A drone's left rear rotor sits on an arm that rolls 180° down and forward for packing. Datum: hinge axis x, outward; y aft, z up; origin at the hinge; mm.

- Hinge block face: x −0.1. Its flange, 1.2 thick, has an arc-shaped opening, radius 4.15 to 6.45, that lets a 5.6 wide stop turn 180°. With the arm open, the stop stands forward, 25° above level.
- Steel pivot head: x 0 to 6.8, 3.6 wide, 5 high, tapped M1.6 vertically through at x 4.9.
- Motor: bell top at (33.4, 55.1, 11), leaning 8° outward, in a direction 61.5° from x toward y; 16.4 base, seated 9.5 below; three M1.6 on a 12.2 circle, one outward.
- Three 0.8 leads pass from motor to body through the stop, at radius 5.
- Thrust 1.6 N upward, which presses the arm on its open stop.
- Show that it takes anticlockwise blades; these bear a raised mark near the hub, clockwise ones none.
- Light; dry outdoor use; 1,000,000 a year.

Full thrust gives 1.6 × 55.1 = 88 N mm about the hinge. The stop's flat flank lies 2.8 mm beside the radial line, so it bears at a lever of 3.3 to 5.6 mm, 4.45 at the middle, and takes 88 / 4.45 = 20 N. Stop, root, beam and motor pod are moulded as one piece in PA6-GF30, which keeps that path stiff and free of joints.

The stop lug spans radius 4.3 to 6.3 mm, and a 2.9 mm wide passage through it carries the leads. They turn with the arm and aren't pinched at the end of its travel.

The root has a close socket for the pivot's head. Screws from above and below clamp it through about 1.6 mm of plastic on either side. A slide along the hinge axis forms the socket, the stop and the hollows that thin the root.

The beam is about 9.2 mm wide and 11.7 mm high, with a channel open downward. Leads drop in from below, and a separate cover closes it. The top wall is 0.9 mm. The underside climbs toward the pod, where a thick end would only add mass. A groove on top pairs the arm with the marked, anticlockwise blades.

The part in CadQuery (millimetres):

```python
"""Left rear arm."""

import math
import cadquery as cq

REAR_ROTOR, REAR_CANT = (83.7, -62.3, 28), 8         # middle of the bell's top; it leans outward along its arm
REAR_PIVOT = (28.5, -29, 17)
REAR_SKEW = 27.7
REAR_SWEEP = -33.8
CLEAR_D = 1.8
HEAD_ROOM = 3.4
POD_R, POD_RIM, POD_SEAT, POD_FLOOR = 9.7, 7.0, 9.5, 1.2      # the pod's radius; its rim's and seat's depths below the bell's top; its floor's thickness
REAR_HALF_HEIGHT, ROOT_R, ROOT_L, ROOT_SCREW, ROOT_SEAT = 5.85, 7.3, 10.8, 4.9, 4.2
REAR_PLAN = [(2.7, 0, 0), (2.7, -15, 5), (20.6, -48.4, 4), (24, -58, 0), (36, -48, 0), (28.6, -43.9, 4), (10.7, -10.5, 12), (10.7, 0, 0)]
LEAD_IN = 0.3
PIVOT_HEAD = (6.8, 3.6, 5)
FLANGE_X, STOP_R, STOP_W, STOP_ANGLE = (-1.3, -0.1), (4.3, 6.3), 5.6, 25   # the rear arm's stop lug
LEADS_R, LEADS_W = 5, 2.9                            # the leads' way through that lug
BASE_D = 16.4
MOTOR_PCD = 12.2

XY, YZ, XZ = (cq.Plane.named(name) for name in ("XY", "YZ", "XZ"))


def tan(degrees):
    return math.tan(math.radians(degrees))


def polar(radius, degrees):
    return radius * math.cos(math.radians(degrees)), radius * math.sin(math.radians(degrees))


def oblong(x, y, width, length, r=0):
    return [(x + i * width / 2, y + j * length / 2, r) for i, j in ((1, 1), (-1, 1), (-1, -1), (1, -1))]


def outline(points, z=0, inset=0, on=XY):
    """A closed wire through corners (x, y, radius), moved inward by inset."""
    spots, radii = [cq.Vector(p[0], p[1]) for p in points], [p[2] if len(p) > 2 else 0 for p in points]
    n = len(spots)
    hand = math.copysign(1, sum(spots[k - 1].cross(spots[k]).z for k in range(n)))
    marks = []
    for k, spot in enumerate(spots):
        come, go = (spot - spots[k - 1]).normalized(), (spots[(k + 1) % n] - spot).normalized()
        turn = math.atan2(come.cross(go).z, come.dot(go))
        if abs(turn) < 1e-6:
            continue
        left = cq.Vector(-come.y - go.y, come.x + go.x).normalized()
        spot = spot + left * (hand * inset / math.cos(turn / 2))
        r = max(radii[k] - inset * hand * math.copysign(1, turn), 0.15) if radii[k] else 0
        run, sag = r * abs(math.tan(turn / 2)), math.copysign(r / math.cos(turn / 2) - r, turn)
        marks.append((spot - come * run, spot + left * sag, spot + go * run) if r else (spot,))
    wire = cq.Workplane(on).workplane(offset=z).moveTo(marks[-1][-1].x, marks[-1][-1].y)
    for mark in marks:
        wire = wire.lineTo(mark[0].x, mark[0].y)
        if len(mark) == 3:
            wire = wire.threePointArc(mark[1], mark[2])
    return wire.close()


def stack(*outlines):
    return cq.Workplane(obj=cq.Solid.makeLoft([o.val() for o in outlines], True))


def prism(points, z0, z1, draft=0, inset=0, on=XY):
    """An outline drawn out from z0 to z1; it narrows toward z1 by the draft."""
    if not draft:
        return outline(points, z0, inset, on).extrude(z1 - z0)
    return stack(outline(points, z0, inset, on), outline(points, z1, inset + abs(z1 - z0) * tan(draft), on))


def across(profile, x0, x1, draft=0, inset=0):
    """A side profile (y, z) drawn out along x."""
    return prism(profile, x0, x1, draft, inset, YZ)


def post(x, y, z0, z1, d, draft=0, on=XY):
    """A round boss or core pin of diameter d at z0; it narrows toward z1 by the draft."""
    foot, up, height = on.toWorldCoords((x, y, z0)), on.zDir * math.copysign(1, z1 - z0), abs(z1 - z0)
    if draft:
        return cq.Workplane(obj=cq.Solid.makeCone(d / 2, d / 2 - height * tan(draft), height, foot, up))
    return cq.Workplane(obj=cq.Solid.makeCylinder(d / 2, height, foot, up))


def turned(profile, on=XY):
    """A profile (radius, height, corner radius) revolved about the plane's normal."""
    side = cq.Plane(on.origin, on.xDir, on.yDir * -1)
    return outline(profile, on=side).revolve(360, (0, 0, 0), (0, 1, 0))


def strip(a, b, width, r=0):
    """The outline of a bar from a to b."""
    a, b = cq.Vector(*a), cq.Vector(*b)
    side = (b - a).normalized().cross(cq.Vector(0, 0, width / 2))
    return [(p.x, p.y, r) for p in (a + side, b + side, b - side, a - side)]


def one(shapes):
    """The largest solid of a result."""
    return cq.Workplane(obj=max(shapes.solids().vals(), key=lambda solid: solid.Volume()))


def rotor_plane(centre, cant, lean, heading):
    """On the bell's top: z along the shaft, which leans toward lean; x toward heading."""
    up = cq.Vector(*polar(math.sin(math.radians(cant)), lean), math.cos(math.radians(cant)))
    ahead = cq.Vector(*polar(1, heading), 0)
    return cq.Plane(centre, ahead - up * ahead.dot(up), up)


def within(frame, plane):
    """A plane in the coordinates of a frame."""
    return cq.Plane(frame.location.inverse * plane.location)


REAR_HINGE = cq.Plane(REAR_PIVOT, (*polar(1, REAR_SKEW), 0), (0, 0, 1))               # x is the right rear hinge's axis
REAR_MOTOR = rotor_plane(REAR_ROTOR, REAR_CANT, REAR_SWEEP, REAR_SWEEP)
REAR_SEAT = within(REAR_HINGE, REAR_MOTOR)
REAR_POD = REAR_SEAT.toWorldCoords((0, 0, -8.4)).toTuple()[:2]
MOTOR_SCREWS = [polar(MOTOR_PCD / 2, a) for a in (0, 120, 240)]


def slab(depth0, depth1, d=34):
    return post(0, 0, -depth0, -depth1, d, on=REAR_SEAT)


def motor_recess():
    """The pod's cup for the motor's base."""
    z = REAR_SEAT.origin.z
    return post(*REAR_POD, z - 4, z - 13, BASE_D + 1.1, 1).intersect(slab(2, POD_SEAT))


def motor_screw_holes():
    spots = [REAR_SEAT.toWorldCoords((*spot, -POD_SEAT - POD_FLOOR / 2)) for spot in MOTOR_SCREWS]
    middle = REAR_SEAT.toWorldCoords((0, 0, -POD_SEAT))
    return [post(p.x, p.y, p.z - 1.2, p.z + 1.2, 1.95) for p in spots] + [post(middle.x, middle.y, middle.z - 0.25, middle.z + 1, 5)]


def lead_hole(depth, aside=0):
    """In the pod's floor, on the side of the arm."""
    middle = REAR_SEAT.toWorldCoords((-6, aside, -POD_SEAT))
    floor = cq.Plane(middle, cq.Vector(REAR_SEAT.xDir.x, REAR_SEAT.xDir.y, 0), cq.Vector(0, 0, 1))
    return prism(oblong(0, 0, 3.2, 3.4, 1), 1, -depth, on=floor)


def arm_mark(on, at):
    return prism(oblong(at, 0.3, 0.8, 5, 0.35), -0.2, 1, on=on)


REAR_RUN = cq.Plane((*REAR_POD, 0), (*polar(1, REAR_SWEEP - REAR_SKEW), 0), (0, 0, 1))    # at the pod; x runs outward along the arm
CHANNEL_PLAN = [(4.1, -3.9, 1), (4.1, -14.7, 4), (23.6, -51.1, 1), (29.7, -49.1, 1), (9.3, -10.9, 12), (9.3, -3.9, 1)]


def rear_underside(lift=0):
    """All that lies below the rear arm, whose end climbs to the pod."""
    z = lift - REAR_HALF_HEIGHT
    profile = [(-80, z), (-13.6 - lift * 0.41, z, 1.5 - lift), (-9.2 - lift * 0.41, z + 4.4, 0), (3, z + 3, 0), (3, -15), (-80, -15)]
    return prism(profile, -30, 40, on=cq.Plane(REAR_RUN.origin, REAR_RUN.xDir, REAR_RUN.yDir * -1))


def rear_channel():
    """Open downward; its end dives under the pod's floor."""
    pod = post(*REAR_POD, 9, -9, 22.8, 1).intersect(slab(0, POD_SEAT + POD_FLOOR))
    return one(prism(CHANNEL_PLAN, -7, REAR_HALF_HEIGHT - 0.9, 0.7).cut(pod))


def stop_lug():
    """Runs in the arc of the hinge block's flange, and carries the leads through it."""
    inner, outer = STOP_R
    ring = turned([(inner, 1.7), (outer, 1.7), (outer, FLANGE_X[0] + 0.1), (inner, FLANGE_X[0] + 0.1)], YZ)
    return ring.intersect(across(strip((0, 0), polar(9, STOP_ANGLE), STOP_W), -2, 2))


def root_hollows():
    """Drawn along the hinge's axis: the pivot's socket, a ring that cores the root, and the leads' way round the pivot's head to the stop lug."""
    length, width, height = PIVOT_HEAD
    socket = oblong(0, 0, width + 0.1, height + 0.1, 0.15)
    ring = one(post(0, 0, -2, 1.6, 2 * STOP_R[1] - 0.2, on=YZ).cut(stop_lug()))
    through_lug = across(strip(polar(3, STOP_ANGLE), polar(LEADS_R + 0.5, STOP_ANGLE), LEADS_W, 0.5), -2, 9.4)
    return [across(socket, -1, length + 0.1), across(socket, 1.6 - LEAD_IN, 1.6 + LEAD_IN, 45, -2 * LEAD_IN), ring, through_lug,
            across(oblong(-0.7, 0.2, 9.8, 3, 0.6), 1, 9.4, 0.6), across(oblong(-4.4, 0, 2.6, 7, 1.1), -1, 8.8, 0.6)]


def root_screw_wells(side):
    return [post(ROOT_SCREW, 0, side * 7.5, side * ROOT_SEAT, HEAD_ROOM + 0.1), post(ROOT_SCREW, 0, side * 7, side * 2, CLEAR_D)]


def rear_cellar():
    """The shallow recess round the motor's screws."""
    room = post(*REAR_POD, -7, 2, 16.6, 1).intersect(slab(POD_SEAT + POD_FLOOR, 20))
    return one(room.cut(prism(CHANNEL_PLAN, -9, 9, inset=-1.2)))


def rear_rebate():
    return one(prism(CHANNEL_PLAN, -8, 2, inset=-0.3).intersect(rear_underside(0.9)))


def rear_arm():
    """The right rear arm about its hinge, whose axis is x."""
    x, y = REAR_POD
    h = REAR_HALF_HEIGHT
    beam = stack(*(outline(REAR_PLAN, z, abs(z) * tan(1.5)) for z in (-h, 0, h)))
    beam = (
        beam.faces(">Z or <Z").edges()
        .filter(lambda e: -52 < e.Center().y < -0.1 and e.Center().x <= 31)
        .fillet(0.9)
    )
    beam = one(
        beam.cut(rear_underside())
        .cut(post(x, y, -9, 9, 14))
        .cut(cq.Workplane(REAR_RUN).moveTo(6.5, 0).box(17, 30, 18))
    )

    root = turned([(0, 0), (ROOT_R, 0), (ROOT_R, 2.2, 0.4), (ROOT_R + 0.15, 3.4, 1), (ROOT_R + 0.15, ROOT_L - 0.3, 1.8), (0, ROOT_L)], YZ)
    flats = prism([(-1, 9), (1.9, 9), (3.1, h + 0.02), (12, h + 0.02), (12, -h - 0.02), (3.1, -h - 0.02), (1.9, -9), (-1, -9)], -10, 10, on=XZ)
    pod = turned([(0, -6), (POD_R - 0.45, -6), (POD_R, 0), (POD_R - 0.25, 8), (0, 8)], cq.Plane((x, y, 0), (1, 0, 0), (0, 0, 1)))
    arm = beam.union(root.intersect(flats)).union(pod.intersect(slab(4, 13.2)))

    above_rim = turned([(0, -POD_RIM), (POD_R + 0.3, -POD_RIM), (POD_R + 3, -POD_RIM + 2), (0, 0)], REAR_SEAT)
    for hollow in [above_rim, motor_recess(), *motor_screw_holes(), rear_cellar(), lead_hole(1.9, -1.5), rear_channel(), rear_rebate()]:
        arm = arm.cut(hollow)

    arm = arm.union(stop_lug())
    for hollow in [*root_hollows(), *root_screw_wells(1), *root_screw_wells(-1)]:
        arm = arm.cut(hollow)

    top = cq.Plane(REAR_RUN.toWorldCoords((0, -2.9, h)), REAR_RUN.xDir, cq.Vector(0, 0, 1))
    return arm.cut(arm_mark(top, -13.4))


result = rear_arm().mirror("XZ")
```
